- Frames a depth camera in the front cover of a mobile robot, and hides the gap between camera and cover. 60 a year.
- Datum: the camera's front face, x 0 forward; y and z from the camera's middle.
- Camera: 90 mm wide, 25 mm high. Its lenses lie at y −32, −17, 11 and 33, up to 10 mm across. It is not fixed to the cover and must not touch the frame.
- Cover: 3 mm formed plastic, leaning back 2.5°. At mid-height its inside is at x 4.3 and its outside at x 7.3.
- Window in the cover: 102 × 34 mm, corner radius 10 mm, centred on the camera.
- It goes in from the cover's inside and must not fall out forward.
- No load; it must not shade the lenses.

The frame has to meet a leaning wall on one side and a flat camera on the other. Powder-printed nylon makes that shape without a mould, and it is then filled and painted black.

A flange 2.5 mm larger than the window all round lies against the cover's inside and is bonded there. Its front follows the wall's lean and its back is flat, 0.6 mm ahead of the camera. The rim passes through the window with 0.4 mm of gap and stands 0.6 to 2 mm proud, because its face is upright and the wall is not.

The opening is 90 × 22 mm with 4 mm corners. From the camera's face to the rim's front is 8.6 mm. The edge of a 10 mm lens lies 11 − 5 = 6 mm from the opening's top and bottom, so the whole lens is clear to 6 / 8.6, or 35°, up and down. Beside the end lens at y 33, 45 − 38 = 7 mm is left, or 39°. Beyond these angles the frame takes light from the picture's edge; a lens's middle is clear to 52° and 54°. Compare the camera's field with these angles before the frame is printed.

The model, in CadQuery:

```python
"""Camera bezel. A black frame in the front cover's window, bonded from inside.

The origin is the robot's, on the floor: the camera's front face is at x 217, its middle at y 0, z 305.
The deck is the robot's upper body, whose skin the cover is.
"""

import math
import cadquery as cq

WALL = 3
DECK_FRONT = 228
DECK_LOW, DECK_NOSE, DECK_DRAFT, DECK_EDGE = 230, 336, 2.5, 12
WINDOW_Z, WINDOW_W, WINDOW_H = 305, 102, 34
DECK_CAMERA_X = 192
CAMERA = (90, 25, 25)


def deck_nose(inset=0):
    """The middle of the deck's nose, solid; with an inset, the room inside it."""
    low, top, front = DECK_LOW - 10, DECK_NOSE - inset, DECK_FRONT - inset
    lean = (top - low) * math.tan(math.radians(DECK_DRAFT))
    return (
        cq.Workplane("XZ")
        .polyline([(200, low), (front, low), (front - lean, top), (200, top)])
        .close()
        .extrude(80, both=True)
        .faces(">Z")
        .edges(">X")
        .fillet(DECK_EDGE - inset)
    )


def deck_window(depth, grow=0, x=200):
    return (
        cq.Workplane("YZ", origin=(x, 0, WINDOW_Z))
        .rect(WINDOW_W + 2 * grow, WINDOW_H + 2 * grow)
        .extrude(depth)
        .edges("|X")
        .fillet(10 + grow)
    )


back = DECK_CAMERA_X + CAMERA[2] + 0.6

result = (
    deck_window(20, 2.5, back)
    .intersect(deck_nose(WALL))
    .union(deck_window(8, -0.4, back))
    .cut(deck_window(40, -6))
)
```
